- One of two cheeks that carry a 400 A breaker's switching mechanism. With their tie pins they form a ring round the middle phase, at 60 Hz.
- Datum: x from the handle's axis, z from the case floor, y from the pole's middle.
- Inner face at y = -23.2; case wall at y = -26 by the floor.
- Crossbar bush, turning: 22 mm bearing at (20, 16).
- Handle stud, 5 mm: (0, 34). Main springs load it with about 230 N (estimate).
- Pin ends, 3.6 mm: (-40, 68), (50, 56).
- Pin ends, 4.5 mm, struck when the breaker trips: (-19, 75.4), (-35.1, 57).
- Pin ends, 3 mm: (27.9, 54.6), (42, 36), (59, 73).
- Floor screws, 4.2 mm: x = -11 and 35.5, y = -16.5.
- 2,000 a year.

The plate is part of a ring round a conductor that carries 400 A. In carbon steel the alternating field would heat it, so it is stainless 304, which is not magnetic.

Sheet of 2 mm is enough at the handle stud: 230 N / (5 × 2 mm) = 23 MPa in the hole. It also leaves 0.8 mm to the case wall at the floor. There is no room for a foot on that side, so the foot turns inward. It is 61 mm long and takes both floor screws.

The outline spans 110 mm and rises 82.5 mm from the floor. It follows the outer pins, with an arm up to the one at (59, 73), and its corners have 4 mm radii.

Laser cutting suits 2,000 a year. The holes come after the bend: they are drilled in a jig, and the 22 mm bearing is reamed there. Their places then do not depend on the bend, and they line up with those in the opposite cheek. The pins' ends are spun over outside the plate.

CAD program (build123d, mm):

```python
"""Near frame plate. Here z counts from the back of the case, 10 below the case floor."""

import math
from build123d import *

CLEAR_42 = 4.5
CASE_W = 203
CASE_H = 110
CASE_FLOOR = 10
CASE_ROOF = 5
CEILING = CASE_H - CASE_ROOF
HANDLE_AT, HANDLE_THROW = (0, 44), 12
ARM_BACK = 16
CROSSBAR_AT = (20, 26)
BUSH_BORE = 22
CONTACTS_OPEN = 23
WIPE = 2.4
PIVOT_D = 5
PIN_D = 4
IMPACT_D = 6
TENONS = {PIN_D: 3, PIVOT_D: 3.6, IMPACT_D: 4.5}  # of the shoulder rivets
CRADLE_AT = (-40, 78)
CATCH_AT = (50, 66)
CATCH_STOP_AT = (42, 46)
CATCH_PIN_AT = (59, 83)
FRAME_T = 2
FRAME_W = 50.4
FRAME_R = 4
FRAME_SCREW_X = (-11, 35.5)
FRAME_SCREW_Y = 16.5
FRAME_FOOT_X = (-20, 41)
FRAME_FOOT_Y = 10.5
FRAME_OUTLINE = [*[(x, 0) for x in FRAME_FOOT_X], (FRAME_FOOT_X[1], 18), (64, 60), (64, 88), (54, 88), (54, 73), (30, 73), (-12, 92.5), (-46, 92.5), (-46, 62), (FRAME_FOOT_X[0], 40)]
YOKE_HALF = 7
YOKE_EAR = 21
ON_STOP_R = 44.5
OFF_STOP_R = 26
OPEN_STOP_X = -66


def turned(point, angle, about=(0, 0)):
    """A point (x, z), given from a pivot, after the pivot has turned about +y."""
    c, s = math.cos(math.radians(angle)), math.sin(math.radians(angle))
    return (about[0] + point[0] * c + point[1] * s, about[1] - point[0] * s + point[1] * c)


def less(a, b):
    return (a[0] - b[0], a[1] - b[1])


def heading(a, b):
    return math.degrees(math.atan2(b[1] - a[1], b[0] - a[0]))


def slope(angle):
    return math.tan(math.radians(angle))


SIDES = (-1, 1)
CUT = Mode.SUBTRACT
FRAME_SCREWS = [(x, s * FRAME_SCREW_Y) for x in FRAME_SCREW_X for s in SIDES]
ARM_OPEN = CONTACTS_OPEN - WIPE
KICKER_AT = turned((-YOKE_HALF - IMPACT_D / 2, ON_STOP_R), -HANDLE_THROW, HANDLE_AT)
OFF_STOP_AT = turned((YOKE_EAR + PIN_D / 2, OFF_STOP_R), HANDLE_THROW, HANDLE_AT)
OPEN_STOP_AT = turned((OPEN_STOP_X, ARM_BACK + IMPACT_D / 2), ARM_OPEN, CROSSBAR_AT)
FRAME_RIVETS = {PIN_D: [OFF_STOP_AT, CATCH_STOP_AT, CATCH_PIN_AT], PIVOT_D: [CRADLE_AT, CATCH_AT], IMPACT_D: [KICKER_AT, OPEN_STOP_AT]}


def discs(plane, d, places):
    with BuildSketch(plane) as sketch:
        with Locations(*places):
            Circle(d / 2)
    return sketch.sketch


def profile(plane, points, radius=0):
    with BuildSketch(plane) as sketch:
        with BuildLine():
            Polyline(*points, close=True)
        make_face()
        if radius:
            fillet(sketch.vertices(), radius)
    return sketch.sketch


def strip(plane, start, way, moves, t):
    """The section of a bent strip. Its middle line leaves start at the angle way; a move is a length, or (angle to the left, inside radius)."""
    with BuildSketch(plane) as sketch:
        with BuildLine():
            tips = []
            for side in SIDES:
                angle = way
                first = at = turned((0, side * t / 2), -angle, start)
                for move in moves:
                    if isinstance(move, tuple):
                        centre = turned((0, math.copysign(move[1] + t / 2, move[0]) - side * t / 2), -angle, at)
                        half, to = (turned(less(at, centre), -move[0] * share, centre) for share in (0.5, 1))
                        ThreePointArc(at, half, to)
                        angle += move[0]
                    else:
                        to = turned((move, 0), -angle, at)
                        Line(at, to)
                    at = to
                tips.append((first, at))
            for pair in zip(*tips):
                Line(*pair)
        make_face()
    return sketch.sketch


def folds(points, t, radius):
    """The flats and bends of a strip whose middle line has these corners."""
    ways = [heading(a, b) for a, b in zip(points, points[1:])]
    bends = [0, *((b - a + 180) % 360 - 180 for a, b in zip(ways, ways[1:])), 0]
    setbacks = [(radius + t / 2) * slope(abs(bend) / 2) for bend in bends]
    moves = []
    for k in range(len(ways)):
        moves += [math.dist(points[k], points[k + 1]) - setbacks[k] - setbacks[k + 1], (bends[k + 1], radius)]
    return moves[:-1]


def folded(plane, points, t, radius=None):
    """A sheet section along the corners of its middle line, bent at one thickness unless a radius is given."""
    return strip(plane, points[0], heading(*points[:2]), folds(points, t, radius or t), t)


side = -1

y, z = (FRAME_W - FRAME_T) / 2, CASE_FLOOR + FRAME_T / 2
with BuildPart() as plate:
    extrude(folded(Plane.YZ, [(side * FRAME_FOOT_Y, z), (side * y, z), (side * y, CEILING)], FRAME_T), CASE_W / 2, both=True)
    extrude(profile(Plane.XZ, FRAME_OUTLINE, FRAME_R), FRAME_W, both=True, mode=Mode.INTERSECT)
    for d, places in ((BUSH_BORE, [CROSSBAR_AT]), (PIVOT_D, [HANDLE_AT]), *((TENONS[d], places) for d, places in FRAME_RIVETS.items())):
        extrude(discs(Plane.XZ, d, places), FRAME_W, both=True, mode=CUT)
    extrude(discs(Plane.XY.offset(CASE_FLOOR), CLEAR_42, FRAME_SCREWS), FRAME_T, mode=CUT)

result = plate.part
```
